Guests spill drinks at the robot's doorway. Catch what runs down the slot where the curved door turns, and lead it into a hose of 10 mm bore that starts at radius 195.8, bearing 64.

Heights are from the shelf's top, radii from the door's axis; the doorway's middle is at bearing 90. The shelf is cut back to radius 189 between bearings 37.5 and 142.5, and offers M4 threads at radius 182, bearings 48, 90 and 132. The door's leaf, radius 195 to 198, ends 6 up. Inside it runs a metal bar, radius 191.75 to 194.75, underside 7 up. When somebody leans on the door with 100 N it sags; stop the bar before 3 mm, without blocking the water. The body's wall begins at radius 207. 1,500 a year.

A curved trough with a spout, ribs and ears is one moulding or several joined pieces, and joints could leak. Acetal takes up hardly any water and slides well if the bar touches it.

The trough spans 104 degrees with closed ends and 2 mm walls. Its floor falls toward the spout from both sides and is deepest there, 14 below the shelf's top. It holds about 45 ml, so a splash can wait while the hose drains. The outer wall rises to 20 and flares to radius 206 to catch what runs down outside the leaf.

Three ribs on the inner wall stop the bar after 2.5 mm. They stand at the screw ears, so the load goes straight into the shelf. Each meets the bar on about 4 mm²: 100 N on a single rib is 25 MPa. They leave over 5 mm of the channel open. The spout tapers from 10.4 to 10 for the hose.

The part in CadQuery (millimetres):

```python
"""Sill gutter. A trough under the whole doorway. What is spilt into the sill's slot runs to its spout, and down a hose to the floor."""

from math import cos, radians, sin, tan
import cadquery as cq

WALL = 3  # thickness of the screw ears
PIN_DRAFT = 0.6
BREAK = 0.5
CLEAR = {2: 2.4, 3: 3.4, 3.5: 4, 4: 4.5, 5: 5.5, 6: 6.6}  # screw: clearance hole
THIN = 2
TRACK_LIP = 200
TRACK_H = 12
TRACK_SCREW_R = 182
GUTTER_H, GUTTER_IN, GUTTER_RIM, GUTTER_HALF, GUTTER_SCREWS = 4.5, 189.4, (206, 20), 52, (48, 90, 132)
GUTTER_DEPTH, GUTTER_FALL, SPOUT_R, SPOUT_BEARING, SPOUT = 14, 3, 195.8, 64, (10.4, 7.2, 20)  # it holds 45 ml
GUTTER_REST = (3, 1.5)  # a rib at each ear takes the door's runner when a hand leans on the leaf


def polar(r, angle):
    return r * cos(radians(angle)), r * sin(radians(angle))


SPOUT_AT = polar(SPOUT_R, SPOUT_BEARING)


def track_ears(bearings, wall_r):
    """Screw ears on the shelf, which reach out to a wall at that radius."""
    ears = cq.Workplane("XY")
    for a in bearings:
        ear = (
            cq.Workplane(cq.Plane((*polar(TRACK_SCREW_R, a), 0), (*polar(1, a), 0), (0, 0, 1)))
            .center(5, 0)
            .slot2D(10 + 14, 14)
            .center(-5, 0)
            .circle(CLEAR[4] / 2)
            .extrude(WALL)
        )
        ears = ears.union(ear)
    return ears.intersect(cq.Workplane("XY").circle(wall_r + THIN / 2).extrude(WALL))


GUTTER_LIP = [(TRACK_LIP + 0.1, GUTTER_H), (TRACK_LIP + 0.3, TRACK_H), (GUTTER_RIM[0] - THIN, GUTTER_RIM[1])]  # its inner face, flared to catch splashes


def gutter_run(section, inset):
    """A section swept under the doorway, between drafted ends and on a floor that falls to the spout from both sides."""
    floor = cq.Plane(
        origin=(*SPOUT_AT, inset - GUTTER_DEPTH - THIN),
        normal=(*polar(tan(radians(GUTTER_FALL)), SPOUT_BEARING), 1),
    )
    apex = inset / sin(radians(GUTTER_HALF))
    corners = [(0, 0), polar(400, 90 - GUTTER_HALF), polar(400, 90 + GUTTER_HALF)]
    doorway = cq.Solid.extrudeLinear(
        cq.Wire.makePolygon([cq.Vector(x, y + apex, GUTTER_RIM[1]) for x, y in corners], close=True),
        [],
        cq.Vector(0, 0.02, -1) * 60,
    )
    return (
        cq.Workplane("XZ")
        .polyline(section)
        .close()
        .revolve(180, (0, 0, 0), (0, 1, 0))
        .intersect(cq.Workplane(obj=doorway))
        .intersect(cq.Workplane(floor).rect(1000, 1000).extrude(100))
    )


def gutter_room():
    low = -GUTTER_DEPTH - 2 * THIN
    room = gutter_run([(GUTTER_IN + THIN + 0.4, low), (TRACK_LIP - 0.3, low), GUTTER_LIP[0], (GUTTER_IN + THIN, GUTTER_H)], THIN)
    # the rests stand on the inner wall, and water passes outside them
    length, width = THIN + GUTTER_REST[0], GUTTER_REST[1]
    draft = (GUTTER_H - low) * tan(radians(PIN_DRAFT))
    for a in GUTTER_SCREWS:
        rest = (
            cq.Workplane(cq.Plane((*polar(GUTTER_IN + length / 2, a), GUTTER_H), (*polar(1, a), 0), (0, 0, 1)))
            .rect(length, width)
            .workplane(offset=low - GUTTER_H)
            .rect(length + 2 * draft, width + 2 * draft)
            .loft(ruled=True)
        )
        room = room.cut(rest)
    bore = cq.Solid.makeCone(SPOUT[1] / 2 - 0.2, SPOUT[1] / 2, SPOUT[2] + 1, cq.Vector(*SPOUT_AT, -GUTTER_DEPTH - SPOUT[2]))
    return room.union(cq.Workplane(obj=bore))


low = -GUTTER_DEPTH - 2 * THIN
section = [(GUTTER_IN + 0.4, low), (TRACK_LIP + THIN - 0.3, low), *[(r + THIN, z) for r, z in GUTTER_LIP[1:]], *GUTTER_LIP[::-1], (GUTTER_IN, GUTTER_H)]
spout = cq.Solid.makeCone(SPOUT[0] / 2 - 0.2, SPOUT[0] / 2, SPOUT[2], cq.Vector(*SPOUT_AT, -GUTTER_DEPTH - SPOUT[2]))
gutter = (
    gutter_run(section, 0)
    .union(track_ears(GUTTER_SCREWS, GUTTER_IN))
    .union(cq.Workplane(obj=spout))
    .faces("<Z")
    .edges()
    .chamfer(BREAK)
    .cut(gutter_room())
)

result = gutter
```
